Two small motors in a robot's forearm have leads that end in plugs. The harness's mating plugs need a fixed place, so that a motor can be changed without pulling on the harness.
- Plugs: two six-way, each latching in a 7.5 x 10.5 mm window, and two eight-way, each in a 7.5 x 13.5 mm window. All point along the forearm.
- Mounting: two M4 threads, 86 mm apart across the forearm, on either side of an opening 73 mm wide.
- Seat: a milled pocket 1.5 mm deep, 100 mm across the forearm and 28 mm along it, with 6 mm corners. The threads lie 10 mm from one end of it.
- Room: 104 mm between the walls, and 34 mm from the seat to a removable cover.
- Each plug is pushed in by hand with about 50 N.
- Enclosed and dry; the forearm moves quickly.
- 400 a year.

The seat faces the cover, but the plugs point along the forearm, so the part is an angle: a foot to screw down and a leg to hold the plugs. I laser cut it from 2 mm DC01, bend it once and zinc plate it. The laser cuts the four windows in the same pass as the outline.

It is 98 mm wide, which bridges the 73 mm opening and leaves 3 mm to each wall, and 1 mm to each side of the seat's pocket. The bend stiffens it across that gap against the push of a plug.

The foot is 20 mm long, with its holes 14 mm from the corner, clear of the bend. The leg stands 29 mm high, 5 mm short of the cover. The windows sit 17 mm up at a 16 mm pitch, with 8.5 mm of metal between neighbours. Both six-way windows are on one half and both eight-way on the other.

The model, in CadQuery:

```python
"""Plug bracket."""

import cadquery as cq

CLEAR = {3: 3.4, 4: 4.5, 5: 5.5, 6: 6.6, 8: 9, 10: 11, 12: 13.5, 16: 18}
PLUG_BRACKET = (98, 20, 29)
PLUG_BRACKET_T = 2
PLUG_BRACKET_SCREWS = (86, 14)
PLUG_WINDOW, PLUG_HEIGHT, LEAD_PLUG_Z = {"power": (7.5, 10.5), "encoder": (7.5, 13.5)}, 17, {"power 5": 8, "encoder 5": -8, "power 6": 24, "encoder 6": -24}  # for Micro-Fit 2x3 and 2x4
PLUG_BRACKET_HOLES = [(i * PLUG_BRACKET_SCREWS[0] / 2, PLUG_BRACKET_SCREWS[1]) for i in (-1, 1)]

width, length, height = PLUG_BRACKET
t = PLUG_BRACKET_T

# two flats and the bend between them
piece = (
    cq.Workplane("YZ")
    .moveTo(length, 0)
    .lineTo(length, t)
    .lineTo(2 * t, t)
    .tangentArcPoint((t, 2 * t), relative=False)
    .lineTo(t, height)
    .lineTo(0, height)
    .lineTo(0, 2 * t)
    .tangentArcPoint((2 * t, 0), relative=False)
    .close()
    .extrude(width / 2, both=True)
    .edges("|Z and >Y")
    .fillet(3)
    .edges("|Y and >Z")
    .fillet(3)
)

piece = piece.cut(
    cq.Workplane("XY").pushPoints(PLUG_BRACKET_HOLES).circle(CLEAR[4] / 2).extrude(t)
)

for name, z in LEAD_PLUG_Z.items():  # the plugs' panel ears latch in these windows
    window = (
        cq.Workplane("XZ")
        .center(z, PLUG_HEIGHT)
        .rect(*PLUG_WINDOW[name.split()[0]])
        .extrude(-t)
        .edges("|Y")
        .fillet(0.5)
    )
    piece = piece.cut(window)

result = piece
```
